This is the sacrificial end stop for a robot's forearm. It sits in a reamed 20 mm hole, 40.5 deep, in an A356-T6 casting that yields at about 165 MPa and must survive every crash.

Measured out from the casting's face, a polyurethane sleeve sits from 43 to 59 mm. It has a bore of 13.5, is 32 across, and is stretched onto the part. The sleeve meets a fixed lug sideways. The drive can push with 4.1 kN there, and that must not knock the part over. In a runaway it should bend well before the casting is hurt. Afterwards a fitter with hand tools pulls it out and presses in a new one, from this side only, as the hole is blind. 300 a year, plus spares.

The pin is a fuse, so it needs a steel that bends and doesn't snap: normalised S355, turned from bar.

The neck decides when it gives. Load acts at the sleeve's middle, 48 mm from the neck's root. At 18 mm diameter, 4.1 kN brings the skin to about its yield, and the whole section gives at 18³ / 6 × 345 / 48 = 7 kN. That force presses the casting with roughly 102 MPa at the edge of a 40 mm seat, well under 165.

Only the outer 10 mm of the spigot is tight, 0.05 over size; the rest is slightly under. It guides the pin straight but doesn't grip, so the pin comes out easily. A 24 mm collar sets the depth. The nose is 14 mm, which stretches the sleeve's 13.5 bore, and its M6 thread takes a puller.

CAD program (CadQuery, mm):

```python
"""Rise stop pin."""

import cadquery as cq

PITCH = {3: 0.5, 4: 0.7, 5: 0.8, 6: 1, 8: 1.25, 10: 1.5, 12: 1.75, 14: 2, 16: 2}
TAP_DRILL = {3: 2.5, 4: 3.3, 5: 4.2, 6: 5, 8: 6.8, 10: 8.5, 12: 10.2, 14: 12, 16: 14}
PLAY = 0.04

BUFFER_H = 16
STOP_NOSE = 14
STOP_COLLAR = 2
STOP_LAND = (0.05, 10)

# spigot and neck are diameters; seat, free and nose are the lengths in the hole, from there to the buffer, and in the buffer.
RISE_PIN = {"spigot": 20, "seat": 40, "neck": 18, "free": 43, "nose": BUFFER_H}


def turned(*points):
    """A round piece from its half section (radius, z)."""
    return cq.Workplane("XZ").polyline(points).close().revolve(360, (0, 0, 0), (0, 1, 0))


def pulling_tap(d, depth):
    """The cutter of a blind tapped hole, down from the origin: blind threads need room under the tool."""
    r, deep, pilot = d / 2, depth + 3 * PITCH[d], TAP_DRILL[d] / 2
    return turned((0, 0), (r, 0), (r, -depth), (pilot, -depth), (pilot, -deep), (0, -deep - 0.6 * pilot))


pin = RISE_PIN
seat, free = pin["seat"], pin["free"]

pilot, land, collar = (pin["spigot"] - PLAY) / 2, (pin["spigot"] + STOP_LAND[0]) / 2, pin["spigot"] / 2 + STOP_COLLAR
neck, nose, top = pin["neck"] / 2, STOP_NOSE / 2, free + pin["nose"]

part = turned(
    (0, -seat), (pilot - 1, -seat), (pilot, 2 - seat), (pilot, -STOP_LAND[1] - 1), (land, -STOP_LAND[1]), (land, 0),
    (collar, 0), (collar, STOP_COLLAR - 1), (neck + 1, STOP_COLLAR), (neck, STOP_COLLAR + 1), (neck, free),
    (nose, free), (nose, top - 1), (nose - 1, top), (0, top),
)

result = part.cut(pulling_tap(6, 10).translate((0, 0, top)))
```
